- Job: vertical fin under the tail of a tailless drone, for steadiness in yaw; about 0.03 m² of side area is wanted.
- Datum: front fin pin (x aft) and ground (z), in mm.
- Belly on the centre line: z 219 at x -105, 236 at x 0, 252 at x 85, 268 at x 161, where the body ends.
- Two upright 10 mm carbon tubes come down from the body: at x 0, ending at z 190, and at x 85, ending at z 52. The second is the tail skid and wears a rubber cap, 14 across, from z 46 to 64.
- The main feet stand at x -335. When the nose lifts, the cap must touch first.
- Rotor discs turn beside the fin, 70 from the centre plane.
- Air at 26 m/s gives 414 Pa, so some 12 N sideways. Sun and rain.
- 40 a year.

At forty a year a mould doesn't pay, so the fin is printed in ASA, which stands sunlight. It stands on its root, whose edge follows the belly. That edge slopes by 10 degrees and is hollow by nearly 3 mm between its ends, so the fin is tilted on the printer to stand on both ends, with support under the rest.

It is a hollow blade, 18 mm thick at most, with walls of 1.3 mm that print as two even beads. Upright ribs join the walls, and the material is left solid for 14 mm along each pin. The tubes thus carry the side load, and the glue at the root mainly closes the joint. A small cone at each pin hole helps the fin on.

The free edge comes down to z 55, 9 mm above the underside of the cap. The cap touches at about 6 degrees nose-up (46 over 420 mm), before the fin does. A notch 15 mm wide leaves the cap free, and a collar above it wraps the skid tube where the blade is thin.

The part in FreeCAD (millimetres):

```python
"""Lower fin. Here x runs forward, with the front pin at x -470 (the brief's x is -470 minus this one); z is up from the ground."""

import math
import FreeCAD as App
import Part
from FreeCAD import Vector

LINES = [
    (0, 779, 349, -633, 270, 100, 130, 38, 14.5, 7, 3.3),
    (45, 722, 347, -631, 271, 99, 127, 38, 18, 7, 3.3),
    (110, 624, 338, -624, 272, 97, 115, 36, 21, 7, 3.3),
    (200, 499, 328, -600, 274, 88, 88, 32, 23, 6, 3.3),
    (300, 356, 320, -548, 278, 76, 58, 29, 20, 4, 3.3),
    (400, 218, 313, -492, 281, 63, 40, 29, 15, 1.5, 3.3),
    (500, 118, 307, -458, 283, 52, 31, 29, 12, 0.5, 2.6),
    (620, 38, 301, -462, 284, 43, 26, 30, 10, 0, 2.4),
    (800, -72, 294, -518, 287, 35, 22, 30, 8, 0, 2.4),
    (1050, -222, 286, -601, 294, 27, 18, 30, 6.5, 0, 2.4),
    (1300, -371, 278, -685, 301, 20, 14, 30, 5, 0, 2.4),
    (1400, -431, 277, -719, 304, 17, 13, 31, 4.4, 0, 2.4),
    (1450, -472, 279, -738, 306, 14, 11, 33, 3.4, 0, 2.4),
    (1480, -517, 283, -753, 308, 11, 9, 35, 2.4, 0, 2.4),
    (1500, -574, 289, -765, 309, 7, 7, 37, 1.6, 0, 2.4),
]
BOND = 0.1  # glue line
SKY = 490
LOWER_FIN = [(-631, 59, 1.2), (-620, 57, 2.8), (-600, 55, 5.2), (-575, 56, 7), (-545, 66, 8.4), (-508, 96, 9), (-470, 138, 8.6), (-430, 180, 7), (-395, 207, 4.8), (-365, 215, 2)]
FIN_PINS, FIN_PIN_D, FIN_PIN_ZS, FIN_PIN_TOP = (-470, -555), 10, (190, 52), 360  # the rear pin goes on down as the tail skid, which touches at 6 degrees nose-up
FIN_WALL, FIN_RIB_PITCH, FIN_LEAD_IN, SKID_CAP = 1.3, 42, 0.7, (14, 18, 6)  # the cap: diameter, length, sole


def fairing_curves():
    """The rows of both sides, and the second derivatives of the spline through each column."""
    rows = [(-r[0], *r[1:]) for r in LINES[:0:-1]] + LINES
    bend = [[0.0] * len(r) for r in rows]
    for _ in range(40):
        for i, (a, b, c) in enumerate(zip(rows, rows[1:], rows[2:]), 1):
            g, h = b[0] - a[0], c[0] - b[0]
            bend[i] = [(6 * ((r - q) / h - (q - p) / g) - g * m - h * n) / (2 * (g + h)) for p, q, r, m, n in zip(a, b, c, bend[i - 1], bend[i + 1])]
        bend[0], bend[-1] = bend[1], bend[-2]
    return rows, bend


FAIRING_ROWS, FAIRING_BEND = fairing_curves()


def station(y):
    """The row of LINES at any y."""
    rows, bend = FAIRING_ROWS, FAIRING_BEND
    i = min(max(sum(r[0] <= y for r in rows) - 1, 0), len(rows) - 2)
    h = rows[i + 1][0] - rows[i][0]
    b = (y - rows[i][0]) / h
    a = 1 - b
    return [a * p + b * q + ((a**3 - a) * m + (b**3 - b) * n) * h * h / 6 for p, q, m, n in zip(rows[i], rows[i + 1], bend[i], bend[i + 1])][1:]


def contour(y, u):
    """x and z on the section at y. u is 0 at the leading edge, 1 at the trailing edge on top and -1 below."""
    x0, z0, x1, z1, rise, sink, crest, nose, reflex, edge = station(y)
    s, p, t, chord = u * u, crest / 100, rise if u > 0 else sink, x0 - x1
    w = s * (1 - p) / (s * (1 - p) + p * (1 - s))
    q, blunt = 4 * w * (1 - w), nose * p * chord / (2 * t * t * (1 - p))
    half = t * math.copysign(math.sqrt(abs(q * (q + blunt * (1 - q) * (1 - w) ** 2))), q) + s * edge / 2
    return x0 - chord * s, z0 + (z1 - z0) * s - 12 * reflex * s**4 * (1 - s) + math.copysign(1, u) * half


def around(x, y, side):
    """The u at which the upper (side 1) or lower (-1) face passes x."""
    low, high = 0.0, 1.06
    for _ in range(24):
        u = (low + high) / 2
        low, high = (u, high) if contour(y, side * u)[0] > x else (low, u)
    return side * u


def height(x, y, side):
    return contour(y, around(x, y, side))[1]


def steps(a, b, count):
    return [a + (b - a) * k / count for k in range(count + 1)]


def faired(rows, count):
    """Rows at even steps of the first column, on curves that pass through the given ones without overshoot."""
    rates = [[(q - p) / (b[0] - a[0]) for p, q in zip(a, b)] for a, b in zip(rows, rows[1:])]
    slope = [rates[0], *([2 * p * q / (p + q) if p * q > 0 else 0 for p, q in zip(a, b)] for a, b in zip(rates, rates[1:])), rates[-1]]
    for s in steps(rows[0][0], rows[-1][0], count):
        k = min(sum(r[0] <= s for r in rows), len(rows) - 1) - 1
        h = rows[k + 1][0] - rows[k][0]
        t = (s - rows[k][0]) / h
        yield [(1 - t) ** 2 * ((1 + 2 * t) * a + t * h * p) + t * t * ((3 - 2 * t) * b + (t - 1) * h * q) for a, b, p, q in zip(rows[k], rows[k + 1], slope[k], slope[k + 1])]


def curve(points):
    spline = Part.BSplineCurve()
    spline.interpolate(Points=points, Parameters=[float(k) for k in range(len(points))])
    return spline.toShape()


def fin_loft(rows, side, wall=0.0):
    """Stands on the skin and thins toward its rounded free edge; with wall, the room inside it."""
    sections = []
    for x, edge, half in faired(rows, 2 * len(rows)):
        root = side * (max(height(x, y, side) * side for y in (0, half)) + BOND)
        tall = abs(edge - root)
        ease = min(5 * half, half * half / 1.4, tall / 2)
        edge, tall = edge - side * 7 * wall, tall - 8.5 * wall
        if not wall or min(half - 3 * wall, tall - 12) > 0:
            points = [Vector(x, (half - wall) * math.sqrt(math.expm1(-d / ease) / math.expm1(-tall / ease)), edge - side * d) for d in (tall * k**2.6 for k in steps(1, 0, 10))]
            points += [Vector(p.x, -p.y, p.z) for p in points[-2::-1]]
            sections.append(Part.Wire([curve(points), Part.makeLine(points[-1], points[0])]))
    return Part.makeLoft(sections, True, False, False, 8)


def upright_box(x, length, width, tall, z=0):
    """A box centred on x and y 0 that stands on z."""
    return Part.makeBox(length, width, tall, Vector(x - length / 2, -width / 2, z))


rows = LOWER_FIN
side = -1

pins = list(zip(FIN_PINS, FIN_PIN_ZS))
ribs = [upright_box(FIN_PINS[1] + k * FIN_RIB_PITCH, FIN_WALL, 30, SKY) for k in (-1, 1, 3, 4)]
ribs += [upright_box(x, FIN_PIN_D + 2 * (FIN_LEAD_IN + FIN_WALL), 30, SKY) for x in FIN_PINS]
room = fin_loft(rows, side, FIN_WALL).cut(ribs)

blade = fin_loft(rows, side)
# a collar round the skid, down to its cap
d, long, sole = SKID_CAP
collar_z = FIN_PIN_ZS[1] - sole + long + 0.5
blade = blade.fuse(Part.makeCylinder(FIN_PIN_D / 2 + BOND + FIN_WALL, 70, Vector(FIN_PINS[1], 0, collar_z)))
blade = blade.cut(upright_box(FIN_PINS[1], d + 1, 30, 30, collar_z - 30)).removeSplitter()
for x, low in pins:
    blade = blade.cut(Part.makeCylinder(FIN_PIN_D / 2 + BOND, FIN_PIN_TOP - low + 2, Vector(x, 0, low - 1)))
    # lead-in
    blade = blade.cut(Part.makeCone(FIN_PIN_D / 2 + FIN_LEAD_IN, FIN_PIN_D / 2, 12, Vector(x, 0, height(x, 0, side) - 3 * side), Vector(0, 0, side)))
blade = blade.cut(room.Solids)

result = blade
Part.show(result)
```
